A crosshead in a pneumatic gripper needs guiding so that the rod's bush and seal carry no side load. This piece does that at one end of the crosshead.

Distances run from the crosshead's mid-plane, along the pin.

- Pin: hardened dowel, 4 mm m6 (4.004 to 4.012 mm), standing out of the crosshead's face at 9.35 and ending at 14.95.
- Guideway: hard-anodised aluminium, 8.375 mm wide, from 9.5 to a fully rounded end at 17.4. Widths vary by a few hundredths from body to body.
- Jaw: swings past the guideway's mouth with its flank at 9.47; its edges are chamfered 0.5 mm.
- Total play across the guideway: about 0.025 mm.
- Travel is 19 mm; at the bottom the pin's axis stops 5 mm above the guideway's floor.
- Side load 1.6 kN, when one jaw touches first.
- The pin may be slightly out of square with the guideway.
- One greasing for life, -28 to 80 °C; 600 a year.

A round pin sliding straight on the guideway would touch along a line and wear through the anodised layer. A bronze shoe spreads the load over flat flanks and swivels on the pin until they lie true along the travel. If the pin points askew across the guideway, its play in the hole, at least 0.008 mm over nearly 5 mm, lets the flanks lie flat up to about 0.1 degrees.

Each flank is 3.4 mm deep and 9 mm high, 8.4 mm between its chamfers. At 1.6 kN that gives 1,600 / 28.6 = 56 MPa, or 1,600 / 27.3 = 59 MPa with the inner face 0.15 mm out of the guideway, and only when a part sits off centre. The 9 mm height also leaves 0.5 mm over the guideway's floor.

The outer end is round to follow the guideway but, with the shoe midway, stops about 0.2 mm short of it. Nothing holds the shoe there: it floats nearly 0.5 mm along the pin. The round end may touch the guideway's, but no load presses it there, so only the flanks carry. The inner face may stand 0.15 mm out of the guideway, into the jaw's path, and the jaw's chamfered edge then pushes it back. The pin hole is 4.02 mm and goes right through.

The shoe is milled from phosphor bronze with stock left on the flanks. They are then surface ground to 8.35 mm, or to whatever its own guideway gauges less 0.025 mm, because the guideways vary by more than the play allows.

CAD program (FreeCAD, mm):

```python
"""Guide shoe.

The origin is on the pin's axis, 13 mm from the crosshead's mid-plane; +Y points outward along the pin, Z along the travel.
"""

import FreeCAD as App
import Part
from FreeCAD import Vector

EDGE = 0.3
PIN_PLAY = 0.02
HARD_COAT = 0.025
SHOE_PLAY = 0.025
GUIDE_W = 8.4
PIN_D = 4
PIN_RUNNING_D = PIN_D + PIN_PLAY
SHOE_W, SHOE_H, SHOE_BACK = GUIDE_W - HARD_COAT - SHOE_PLAY, 9, 3.4  # ground to its guideway; it swivels on its pin to lie flat

r, z = SHOE_W / 2, -SHOE_H / 2
right, left = Vector(r, 0, z), Vector(-r, 0, z)
back_left, back_right = Vector(-r, -SHOE_BACK, z), Vector(r, -SHOE_BACK, z)
profile = Part.Wire([
    Part.Arc(right, Vector(0, r, z), left).toShape(),
    Part.LineSegment(left, back_left).toShape(),
    Part.LineSegment(back_left, back_right).toShape(),
    Part.LineSegment(back_right, right).toShape(),
])
shoe = Part.Face(profile).extrude(Vector(0, 0, SHOE_H))

end_edges = [e for e in shoe.Edges if abs(abs(e.CenterOfMass.z) - SHOE_H / 2) < 1e-6]
shoe = shoe.makeChamfer(EDGE, end_edges)

outward = Vector(0, 1, 0)
mouth = Part.makeCone(PIN_RUNNING_D / 2 + EDGE, PIN_RUNNING_D / 2, EDGE, Vector(0, -SHOE_BACK, 0), outward)
bore = Part.makeCylinder(PIN_RUNNING_D / 2, GUIDE_W - EDGE, Vector(0, EDGE - SHOE_BACK, 0), outward)
shoe = shoe.cut(mouth.fuse(bore))

result = shoe
Part.show(result)
```
